Joins an exhaust pipe to a diesel's particulate filter, so that the pipe can be taken off for service.

Datum: the centre of the filter's outlet face.

- The outlet face is 104 mm wide and 64 mm high, with 18 mm corner radii. Its opening is 40 mm in diameter.
- It has two M8 threads, 12 mm deep, 39 mm to the left and right of the centre. The bolts are M8 × 16.
- The pipe is stainless steel, 45 mm outside with a 1.5 mm wall. It passes through this part, its end level with the outlet face.
- A spanner must get onto the bolts beside the pipe.
- The pipe weighs about 0.6 kg and hangs free, with engine vibration.
- Up to 400 °C, with condensate and rain.
- 250 pieces a year.

The flange is welded to a stainless pipe and sees the same heat and water, so it is the same steel, 304, left bare. A flat plate is all it needs, and the laser cuts the outline and all three holes in one pass.

The outline follows the filter's face, 104 × 64 mm with 18 mm corners, so the whole face is covered. The bore is 45.3 mm, which lets the pipe slide through to the outlet face before welding.

With 6 mm of thickness, the M8 × 16 bolts reach 10 mm into threads 12 mm deep and do not bottom. The bolt holes are 9 mm. Between each of them and the bore there are about 12 mm of metal, and the bolt's head stays some 9 mm from the pipe, which leaves room for the weld and a spanner.

CAD program (CadQuery, mm):

```python
"""Pipe flange."""

import cadquery as cq

SIDES = LEFT, RIGHT = (-1, 1)
CLEAR = {3: 3.4, 4: 4.5, 5: 5.5, 6: 6.6, 8: 9, 10: 11, 12: 13.5, 14: 15.5, 16: 17.5, 20: 22}  # ISO 273, medium
TAIL_PIPE = (45, 1.5, 90)


def make_pipe_flange():
    return (
        cq.Workplane("XY")
        .box(104, 64, 6, centered=(True, True, False))
        .edges("|Z")
        .fillet(18)
        .cut(cq.Workplane("XY").circle((TAIL_PIPE[0] + 0.3) / 2).extrude(6))
        .cut(
            cq.Workplane("XY")
            .pushPoints([(s * 39, 0) for s in SIDES])
            .circle(CLEAR[8] / 2)
            .extrude(6)
        )
    )


result = make_pipe_flange()
```
